- Needed: 8 a year, for the joints of a pair of walking legs.
- Job: tie two side plates of a link together and hold a steel shaft that turns with them.
- Datum: the middle between the plates, y along the shaft.
- Plates: 3.42 mm thick, outer faces at y = ±31, holes 12.00 mm.
- Shaft: 7.96 to 7.99 mm, slid in after the plates are on. It has a locking flat or neck 5 mm wide at y = 22.
- In some places a coil spring surrounds the part, from the plate at the −y end to y = 11. Fully wound, its inside is 13.96 mm, and it must not bind.
- Load: 455 N from the shaft at each end; in one place out of four, up to 780 N at one end; in another, a bending moment of 11 N m at one end instead.

This is a round part with a true bore, so it is turned from bar. It is 62 mm long, with a 12.04 mm seat at each end pressed into the plates.

The press strains the thin seat by up to 0.04/12, or 230 MPa at 70 GPa. That is too near the 275 MPa yield of 6061-T6, so I use 7075-T6.

The press also closes the bore by about 0.025 mm, more than the shaft's 0.01 mm clearance. The 8 mm bore is therefore opened to 8.2 mm for 4 mm at each end, and the shaft still slides in.

The barrel is 13.5 mm across, which leaves the wound spring 0.2 mm a side. From y = 12 it thickens to 16 mm, clear of the spring, to give an M4 set screw at y = 22 about 4 mm of thread.

CAD program (CadQuery, mm):

```python
"""Hub, turned about Z: the y of the text above is z here, from the same middle."""

import cadquery as cq

BREAK = 0.4  # lead-in on bores and shaft ends
PLATE = 3.42
INNER_Y = 31  # outer faces of the side plates, from the middle
BEARING_BORE = 8
HUB_D, HUB_SEAT_D, HUB_PRESS = 16, 12, 0.04
HUB_RELIEF_D, HUB_RELIEF_DEEP = 8.2, 4  # under the press fits, which close the bore a little
HUB_BARREL_D, HUB_BOSS_Y, HUB_SCREW_Y = 13.5, 12, 22  # the barrel is the coil spring's arbor


def turned(outline):
    """Half section about Z from (diameter, z) corners."""
    return cq.Workplane("XZ").polyline([(d / 2, z) for d, z in outline]).close()


def hub_outline():
    """A barrel and a boss between the side plates, and a seat at each end that is pressed into them."""
    seat, shoulder, relief = HUB_SEAT_D + HUB_PRESS, INNER_Y - PLATE, INNER_Y - HUB_RELIEF_DEEP
    end = [(seat, shoulder), (seat, INNER_Y - BREAK), (seat - 2 * BREAK, INNER_Y)]
    body = [(HUB_BARREL_D, -shoulder), (HUB_BARREL_D, HUB_BOSS_Y), (HUB_D, HUB_BOSS_Y), (HUB_D, shoulder)]
    bore = [(BEARING_BORE + 2 * BREAK, INNER_Y), (HUB_RELIEF_D, INNER_Y - 0.3), (HUB_RELIEF_D, relief), (BEARING_BORE, relief - 0.06)]
    return [(d, -z) for d, z in end[::-1]] + body + end, bore + [(d, -z) for d, z in bore[::-1]]


outside, inside = hub_outline()
hub = (
    turned(outside + inside)
    .revolve(360, (0, 0, 0), (0, 1, 0))
    .copyWorkplane(cq.Workplane("YZ", origin=(HUB_D / 2, 0, HUB_SCREW_Y)))
    .circle(4 / 2)
    .cutBlind(-HUB_D / 2)
)

result = hub
```
